This cover closes the back of a round indoor robot from 190 mm behind its vertical axis, up to the deck at 148 mm, and takes kicks; 50 are needed a year. It hangs from a deck plate (underside 141 mm high, edge radius 318) by five M4 screws at radius 312, spaced 22.5° about dead astern, and joins the side covers' end faces by M6 screws 250 mm to each side, 47 mm high. It carries a rubber switch edge (seat radius 319, 23 to 37 mm high, 52° to each side, lead 105 mm to the right) and a 22 mm stop button with a 40 mm head, 25° to the left, 92 mm high, seated at radius 310; it leaves free the switches on a panel 302 mm back, within 104 × 30 mm at 95 mm height, and castors that sweep to radius 314.

Fifty a year don't pay for a mould with this many undercuts, so the skirt is printed from PA12 powder, then filled, sanded and painted. It is 526 mm long and stands on end to fit the printer.

The wall is 3.5 mm at an outer radius of 325. A 7 mm lip at the bottom and a 10 mm ledge at the top stiffen it against kicks. Five lugs, 13 mm deep, take heat-set M4 inserts under the deck plate.

A 3 mm flange backs the switch edge; its inner radius of 316 clears the castors by 2 mm. Tabs 4 mm thick meet the side covers, and notches above the switch edge let a driver reach their screws.

The stop button sits in a well 58 mm across, which leaves 9 mm round its head. A shrouded window of 116 × 46 mm reaches in to 1 mm from the switch panel.

CAD program (build123d, mm):

```python
"""Rear skirt."""

import functools
import math
from build123d import *

BASE_R, BASE_FLAT, DECK_Z, RIM_FILLET = 325, 314, 148, 3.5
RIM, BROW, SEAM = 6, 4, 1  # the skirt's rim round the deck, and over the wheels
HUMP_R, HUMP_END, HUMP_NOSE, HUMP_BLEND = 97, 203, 40, 14
SKIRT_STEP = 190
BUMPER_H = 14
SKIRT_WALL, SKIRT_LIP, LEDGE, LUG_D, LUG_H = 3.5, 7, 10, 12, 13
RIM_SCREW_R, RIM_PITCH = 312, 22.5
RIM_STEPS = (0, 1, -1, 5, -5, 6, -6, 7, -7, 8)  # pitches from the front, round the whole robot; the last five are this skirt's
CORNER_Y = 250
CORNER_Z = 47
CORNER_R = 11
CORNER_TAB = 4
REAR_EDGE_ARC = 52
BUMPER_R = 319
BUMPER_BACK = 3
BUMPER_LEAD = 5
REAR_LEAD_Y = 105
REAR_EDGE_Z, CORNER_WAY = 23, 10  # the rear edge lies at the height of a toe; notches above it lead to the corner screws
COVER_T = 3
DECK_T = 4
PLATE_TOP = DECK_Z - COVER_T
PLATE_Z = PLATE_TOP - DECK_T
PANEL_X, PANEL_Z, PANEL_WINDOW, SHROUD_T = 302, 95, (116, 46), 3  # the battery drawer's switch panel lies behind a window in the rear skirt
REAR_STOP_ANGLE, REAR_STOP_Z, STOP_WELL, STOP_SEAT_R = -25, 92, 58, 310  # a stop button in a well of the rear skirt, where no load covers it
WHEEL_R = 80
WHEEL_Y = 288
CLEAR = {3: 3.4, 4: 4.5, 5: 5.5, 6: 6.6}
INSERT_D = {4: 5.6, 6: 8}
PANEL_HOLE = {22: 22.3, 16: 16.3}
PANEL_KEY = (3.2, 24.1)
SIDES = (-1, 1)
LOW = (Align.CENTER, Align.CENTER, Align.MIN)


def sin(a):
    return math.sin(math.radians(a))


def cos(a):
    return math.cos(math.radians(a))


def near(items, *point):
    return items.sort_by_distance(point)[0]


def rim(steps):
    return [(-RIM_SCREW_R * cos(k * RIM_PITCH), -RIM_SCREW_R * sin(k * RIM_PITCH)) for k in steps]


def facing_out(angle, r, z):
    """A plane at the radius r, so many degrees round from the rear: its z points outward, and its y up."""
    return Plane((r * cos(angle), r * sin(angle), z), x_dir=(-sin(angle), cos(angle), 0), z_dir=(cos(angle), sin(angle), 0))


REAR_STOP_SEAT = facing_out(REAR_STOP_ANGLE, STOP_SEAT_R, REAR_STOP_Z)


def rods(points, d, z0, z1):
    return [Solid.make_cylinder(d / 2, z1 - z0, Plane((x, y, z0))) for x, y in points]


def rods_x(points, d, x0, x1):
    return [Solid.make_cylinder(d / 2, x1 - x0, Plane((x0, y, z), z_dir=(1, 0, 0))) for y, z in points]


def stop_hole():
    """A stop button's hole, with its key recess toward -x."""
    with BuildSketch() as s:
        Circle(PANEL_HOLE[22] / 2)
        Rectangle(PANEL_KEY[1] - PANEL_HOLE[22] / 2, PANEL_KEY[0], align=(Align.MAX, Align.CENTER))
    return s.sketch


def base_plan(inset, flat_inset, z=0):
    """The base from above: a circle with a flat at each wheel."""
    with BuildSketch(Plane.XY.offset(z)) as s:
        Circle(BASE_R - inset)
        Rectangle(2 * BASE_R + 10, 2 * (BASE_FLAT - flat_inset), mode=Mode.INTERSECT)
    return s.sketch


@functools.cache
def deck_form(down=0.0):
    """All that lies under the deck's surface, or under one that is lower by down: flat, with a hump over each wheel."""
    reach, under = BASE_R + 20, DECK_Z - 140
    with BuildPart() as p:
        with BuildSketch(Plane.YZ.shift_origin((0, 0, WHEEL_R))) as hump:
            with Locations((HUMP_END + down, 0), (-reach, 0)):
                Rectangle(reach - HUMP_END - down, HUMP_R - down, align=(Align.MIN, Align.MAX))
            fillet([near(hump.vertices(), s * HUMP_END, -HUMP_R) for s in SIDES], HUMP_NOSE - down)
        revolve(axis=Axis((0, 0, WHEEL_R), (0, 1, 0)))
        Box(2 * reach, 2 * reach, DECK_Z - down, align=LOW)
        root = math.sqrt((HUMP_R - down) ** 2 - (DECK_Z - down - WHEEL_R) ** 2)
        fillet([near(p.edges(), root, s * WHEEL_Y, DECK_Z - down) for s in SIDES], HUMP_BLEND + down)
        split(bisect_by=Plane.XY.offset(under))
    return p.part


@functools.cache
def skirt_ring(bottom):
    """The skirt all round: a rim that stands about the deck, a ledge under the deck plate, lugs for the rim screws, and a lip at the bottom."""
    with BuildPart() as p:
        add(deck_form())
        extrude(base_plan(0, 0, bottom), 2 * HUMP_R, mode=Mode.INTERSECT)
        fillet(near(p.edges(), BASE_R * cos(45), BASE_R * sin(45), DECK_Z), RIM_FILLET)
        extrude(base_plan(RIM, BROW, PLATE_Z), HUMP_R, mode=Mode.SUBTRACT)
        extrude(base_plan(LEDGE, BROW), PLATE_Z, mode=Mode.SUBTRACT)
        extrude(base_plan(SKIRT_LIP, BROW), PLATE_Z - 3, mode=Mode.SUBTRACT)
        extrude(base_plan(SKIRT_WALL, BROW, bottom + 3), PLATE_Z - bottom - 6, mode=Mode.SUBTRACT)
        with BuildSketch(Plane.XY.offset(PLATE_Z)):
            for k in RIM_STEPS:
                with Locations(Rot(0, 0, 180 + k * RIM_PITCH) * Pos(RIM_SCREW_R, 0)):
                    Circle(LUG_D / 2)
                    Rectangle(BASE_R - RIM_SCREW_R - 2, LUG_D, align=(Align.MIN, Align.CENTER))
        extrude(amount=-LUG_H)
        add(rods(rim(RIM_STEPS), INSERT_D[4], PLATE_Z - LUG_H, PLATE_Z), mode=Mode.SUBTRACT)
    return p.part


def corner(s, x0, x1, hole, low=CORNER_Z - CORNER_R, high=CORNER_Z + CORNER_R + 8):
    """Where two skirts are screwed together on the side s: a tab on the one, a boss on the other."""
    with BuildPart() as p:
        with BuildSketch(Plane.YZ.offset(x0)):
            with Locations((s * (CORNER_Y + CORNER_R), (low + high) / 2)):
                RectangleRounded(4 * CORNER_R, high - low, 8)
        extrude(amount=x1 - x0)
        Cylinder(BASE_R - 0.5, DECK_Z, align=LOW, mode=Mode.INTERSECT)
        add(rods_x([(s * CORNER_Y, CORNER_Z)], hole, x0, x1), mode=Mode.SUBTRACT)
    return p.part


def bumper_backing(z, arc, lead_y):
    """The flange behind a switch edge that lies at the front at the height z, with a hole for its lead."""
    half = arc + 0.5
    with BuildPart() as p:
        with BuildSketch(Plane.XZ.rotated((0, 0, -half))):
            with Locations((-BUMPER_R, z)):
                Rectangle(BUMPER_BACK, BUMPER_H + BUMPER_BACK, align=Align.MIN)
        revolve(axis=Axis.Z, revolution_arc=2 * half)
        add(rods_x([(lead_y, z + BUMPER_H / 2)], BUMPER_LEAD, -BASE_R, 0), mode=Mode.SUBTRACT)
    return p.part


with BuildPart() as shroud:  # it reaches in to the battery drawer's switches, which lie sunk behind the skirt's outline
    with BuildSketch(Plane.YZ.offset(PANEL_X + SEAM)):
        with Locations((0, PANEL_Z)):
            RectangleRounded(PANEL_WINDOW[0] + 2 * SHROUD_T, PANEL_WINDOW[1] + 2 * SHROUD_T, 8 + SHROUD_T)
    extrude(amount=BASE_R - PANEL_X + 5)
    Cylinder(BASE_R - 1, DECK_Z, align=LOW, mode=Mode.INTERSECT)
with BuildPart() as well:
    with Locations(REAR_STOP_SEAT.offset(-SKIRT_WALL)):
        Cylinder(STOP_WELL / 2 + SKIRT_WALL, BASE_R - STOP_SEAT_R + SKIRT_WALL, align=LOW)
    Cylinder(BASE_R - 1, DECK_Z, align=LOW, mode=Mode.INTERSECT)
bottom = REAR_EDGE_Z + BUMPER_H
with BuildPart() as p:
    add(skirt_ring(bottom))
    split(bisect_by=Plane.YZ.offset(SKIRT_STEP + SEAM))
    add([shroud.part, well.part, bumper_backing(REAR_EDGE_Z, REAR_EDGE_ARC, -REAR_LEAD_Y).rotate(Axis.Z, 180)])
    with Locations(*[(SKIRT_STEP + CORNER_TAB, s * (CORNER_Y + CORNER_WAY), bottom) for s in SIDES]):
        Box(BASE_R - SKIRT_STEP, 4 * CORNER_WAY, CORNER_Z + CORNER_WAY - bottom, align=(Align.MIN, Align.CENTER, Align.MIN), mode=Mode.SUBTRACT)
    add([corner(s, SKIRT_STEP, SKIRT_STEP + CORNER_TAB, CLEAR[6], low=REAR_EDGE_Z + 2) for s in SIDES])
    add(rods_x([(s * CORNER_Y, CORNER_Z) for s in SIDES], CLEAR[6], SKIRT_STEP, SKIRT_STEP + CORNER_TAB), mode=Mode.SUBTRACT)
    with Locations(REAR_STOP_SEAT):
        Cylinder(STOP_WELL / 2, BASE_R, align=LOW, mode=Mode.SUBTRACT)
    with BuildSketch(REAR_STOP_SEAT):
        add(stop_hole())
    extrude(amount=-SKIRT_WALL, mode=Mode.SUBTRACT)
    with BuildSketch(Plane.YZ.offset(PANEL_X)):
        with Locations((0, PANEL_Z)):
            RectangleRounded(*PANEL_WINDOW, 8)
    extrude(amount=BASE_R - PANEL_X + 5, mode=Mode.SUBTRACT)

result = p.part
```
